This is a servo's output: wheel, shaft and arm spline, turning 85° each way. On its axis, with z 0 at the deck, it runs in a 4 mm bearing bore at z -2.5 to 0 and a 6 mm one at z 7.8 to 10.3. A 12-tooth pinion (module 0.5, 25°, shift +0.3), 9.2 mm away at z 2.45 to 5.35, drives it at 2.17:1, below a wheel 12.27 mm across at z 5.35 to 7.55. The arm needs a 25-tooth spline 5.9 mm across, ending at z 15.05, and an M3 screw. A sensor shaft, with springy flats 1.65 mm apart, reaches up to z -0.8. A 2 mm track at 4.7 mm radius, z 0 to 2, centred on the side away from the pinion, ends in hard stops. Stall is 1.2 N m; 20,000 a year, and our shop can't cut the spline.

Since the spline can't be cut here, it is moulded with the blank, by metal injection moulding in 16MnCr5. The blank is then tapped, hobbed with 26 teeth, case-hardened, ground on both bearing seats and nickel plated.

The shaft beside the neighbouring wheel must be slim: 9.2 - 6.14 leaves 3.06 mm of radius. A 5.6 mm waist clears it by 0.26 mm but gives the 6 mm bearing no shoulder. So a shoulder of 3.4 mm radius stands on one side only, which never faces that wheel within the stops.

Under the wheel, a lug 1.4 mm wide reaches into the track and takes 1.2 / 0.0047 = 255 N at a stop.

The M3 thread is 7 mm deep, and its tap hole runs on to z 5 to core out the hub. At the spline's root, 5.24 mm across, torsion is still only about 48 MPa.

The sensor's socket is 1.6 mm between flats, so the springy shaft fits without play.

CAD program (FreeCAD, mm):

```python
"""Output gear."""

import math
import FreeCAD as App
import Part
from FreeCAD import Vector


class Gear:
    def __init__(self, module, angle, teeth, shift, tip, thinning):
        self.module, self.angle, self.teeth = module, angle, teeth
        self.shift, self.tip, self.thinning = shift, tip, thinning


HEIGHT = 34.65
BASE_H = 3.6
CASE_H = 16
DECK = BASE_H + CASE_H  # the gear deck above the floor
LEAD_IN = 0.3
MESHES = [(0.3, 20, 7.2, 0.04, (7, 0.6, 2.95), (41, -0.6, 12.54)),
          (0.3, 20, 7.5, 0.04, (10, 0.75, 3.95), (40, -0.75, 12.15)),
          (0.3, 25, 7.5, 0.03, (10, 0.55, 3.84), (40, -0.55, 12.27)),
          (0.5, 25, 9.2, 0.02, (12, 0.3, 7.3), (26, -0.85, 12.9))]
HOB_DEPTH, HOB_TIP_R = 1.25, 0.38  # in modules
WHEELS = [Gear(module, angle, *wheel, backlash) for module, angle, _, backlash, _, wheel in MESHES]
END_PLAY = 0.02
COVER_PLAY = 0.1
EDGE = 0.1
WHEEL_FACE = [0.7, 0.85, 2.2, 2.5]
BUSH_FLANGE = 0.15
WHEEL_Z = [BUSH_FLANGE + END_PLAY, 1.25, 5.35, 2.45]  # wheels that overlap are 0.35 or more apart
SEAT_Z = 7.8
LOWER_BEARING, UPPER_BEARING = (4, 9, 2.5), (6, 10, 2.5)  # 684 and MR106, static ratings 225 and 218 N: bore, outside, width
LOWER_COLLAR_D, UPPER_COLLAR_D, WAIST_D = 5, 6.8, 5.6  # the waist clears the third wheel
SPLINE = Gear(0.225, 30, 25, 0.4, 5.9, 0.015)  # 25T servo spline
SPLINE_Z, SPLINE_TOP = 10.4, HEIGHT - DECK
ARM_THREAD = 3
ARM_THREAD_DEPTH = 7
ARM_CORE_D, ARM_CORE_Z = 2.5, 5  # the tap hole goes on to core out the hub
SOCKET_D, SOCKET_W, SOCKET_DEPTH, SOCKET_LEAD_IN = 2.7, 1.6, 2.2, 0.2  # for the potentiometer's flats
LUG_W, LUG_Z, STOP_R = 1.4, 0.3, 4.7  # the stop lug under the wheel
Z_AXIS = Vector(0, 0, 1)


def polar(r, angle):
    """The point at a radius and an angle in radians."""
    return Vector(r * math.cos(angle), r * math.sin(angle), 0)


def tooth_gaps(gear, z):
    """What a hob takes out of the blank, at the height z: involute flanks, and the fillets that its rounded tips leave. A tooth stays on +x."""
    module, alpha = gear.module, math.radians(gear.angle)
    pitch, gap = module * gear.teeth / 2, module * (math.pi / 2 - 2 * gear.shift * math.tan(alpha)) + gear.thinning
    base, depth = pitch * math.cos(alpha), (HOB_DEPTH - gear.shift) * module
    hob_tip = gap / 2 - depth * math.tan(alpha)  # half its width
    corner = math.cos(alpha) / (1 - math.sin(alpha))
    round_r = min(HOB_TIP_R * module, hob_tip * corner)

    def fillet_point(slope):
        lead = (depth - round_r) / math.tan(slope)
        across, out = lead + round_r * math.cos(slope), pitch - depth + round_r * (1 - math.sin(slope))
        return math.hypot(across, out), (hob_tip - round_r / corner - lead) / pitch + math.atan2(across, out)

    def flank_point(roll):
        return base * math.hypot(1, roll), gap / (2 * pitch) - math.tan(alpha) + alpha + roll - math.atan(roll)

    root = [(pitch - depth, 0), fillet_point(math.pi / 4), fillet_point(alpha)]
    first, last = (math.sqrt((r / base) ** 2 - 1) for r in (root[-1][0], gear.tip / 2 + 0.02))
    flank = [root[-1]] + [flank_point(first + (last - first) * k / 6) for k in range(1, 7)]
    sides = []
    for side in (-1, 1):
        fillet = Part.Arc(*[polar(r, side * angle) for r, angle in root]).toShape()
        curve = Part.BSplineCurve()
        curve.interpolate([polar(r, side * angle) for r, angle in flank])
        sides.append([fillet, curve.toShape()])
    top = Part.Arc(*[polar(flank[-1][0], side * flank[-1][1]) for side in (-1, 0, 1)]).toShape()
    outline = Part.Wire(sides[0] + [top] + sides[1][::-1])  # from the root up one side and down the other
    one = Part.Face(outline).translated(Vector(0, 0, z))
    return Part.makeCompound([one.rotated(Vector(), Z_AXIS, (k + 0.5) * 360 / gear.teeth) for k in range(gear.teeth)])


def turned(points):
    """A half section (radius, height), revolved about z."""
    corners = [Vector(r, 0, z) for r, z in points]
    return Part.Face(Part.makePolygon(corners + corners[:1])).revolve(Vector(), Z_AXIS, 360)


def flatted(d, width, low_x, z, height):
    """A round bar about z with two flats, cut off at low_x."""
    bar = Part.makeCylinder(d / 2, height, Vector(0, 0, z)).rotated(Vector(), Z_AXIS, 90)  # its seam goes with the flats
    return bar.common(Part.makeBox(d - low_x, width, height, Vector(low_x, -width / 2, z)))


def output_blank():
    """The output gear before its wheel is hobbed. No machine in the shop cuts a spline this fine, so it is moulded with the blank"""
    low, seat, spline, tip = LOWER_BEARING[0] / 2, UPPER_BEARING[0] / 2, SPLINE.tip / 2, WHEELS[3].tip / 2
    bottom, wheel_top, shoulder = -LOWER_BEARING[2], WHEEL_Z[3] + WHEEL_FACE[3], SEAT_Z - COVER_PLAY
    blank = turned([(0, bottom), (low - 2 * EDGE, bottom), (low, bottom + 2 * EDGE), (low, 0), (LOWER_COLLAR_D / 2, 0), (LOWER_COLLAR_D / 2, WHEEL_Z[3]),
                    (tip, WHEEL_Z[3]), (tip, wheel_top - EDGE), (tip - EDGE, wheel_top), (WAIST_D / 2, wheel_top), (WAIST_D / 2, shoulder), (seat, shoulder),
                    (seat, SPLINE_Z - EDGE), (spline, SPLINE_Z), (spline, SPLINE_TOP - LEAD_IN), (spline - LEAD_IN, SPLINE_TOP), (0, SPLINE_TOP)])
    blank = blank.rotated(Vector(), Z_AXIS, 180 / SPLINE.teeth)  # the seam falls in a tooth gap of the spline and of the wheel

    # the upper bearing's shoulder stands on the side that never turns to the third wheel
    collar = flatted(UPPER_COLLAR_D, WAIST_D, 0, wheel_top, shoulder - wheel_top)
    blank = blank.fuse(collar).removeSplitter()
    blank = blank.cut(tooth_gaps(SPLINE, SPLINE_Z).extrude(Vector(0, 0, SPLINE_TOP - SPLINE_Z)))

    thread_r, thread_z = ARM_THREAD / 2, SPLINE_TOP - ARM_THREAD_DEPTH
    blank = blank.cut(turned([(0, ARM_CORE_Z), (ARM_CORE_D / 2, ARM_CORE_Z), (ARM_CORE_D / 2, thread_z), (thread_r, thread_z),
                              (thread_r, SPLINE_TOP - LEAD_IN), (thread_r + LEAD_IN, SPLINE_TOP), (0, SPLINE_TOP)]))

    blank = blank.cut(flatted(SOCKET_D, SOCKET_W, -SOCKET_D, bottom, SOCKET_DEPTH))
    rim = [e for e in blank.Edges
           if all(abs(v.Z - bottom) < 1e-4 and math.hypot(v.X, v.Y) < SOCKET_D / 2 + 0.01 for v in e.Vertexes)]
    blank = blank.makeChamfer(SOCKET_LEAD_IN, rim)

    a, b = Vector(0, -LUG_W / 2, LUG_Z), Vector(STOP_R, -LUG_W / 2, LUG_Z)
    c, d = Vector(STOP_R, LUG_W / 2, LUG_Z), Vector(0, LUG_W / 2, LUG_Z)
    outline = Part.Wire([Part.LineSegment(a, b).toShape(),
                         Part.Arc(b, Vector(STOP_R + LUG_W / 2, 0, LUG_Z), c).toShape(),
                         Part.LineSegment(c, d).toShape(),
                         Part.LineSegment(d, a).toShape()])
    return blank.fuse(Part.Face(outline).extrude(Vector(0, 0, WHEEL_Z[3] - LUG_Z)))


gear = output_blank().cut(tooth_gaps(WHEELS[3], WHEEL_Z[3]).extrude(Vector(0, 0, WHEEL_FACE[3])))

result = gear
Part.show(result)
```
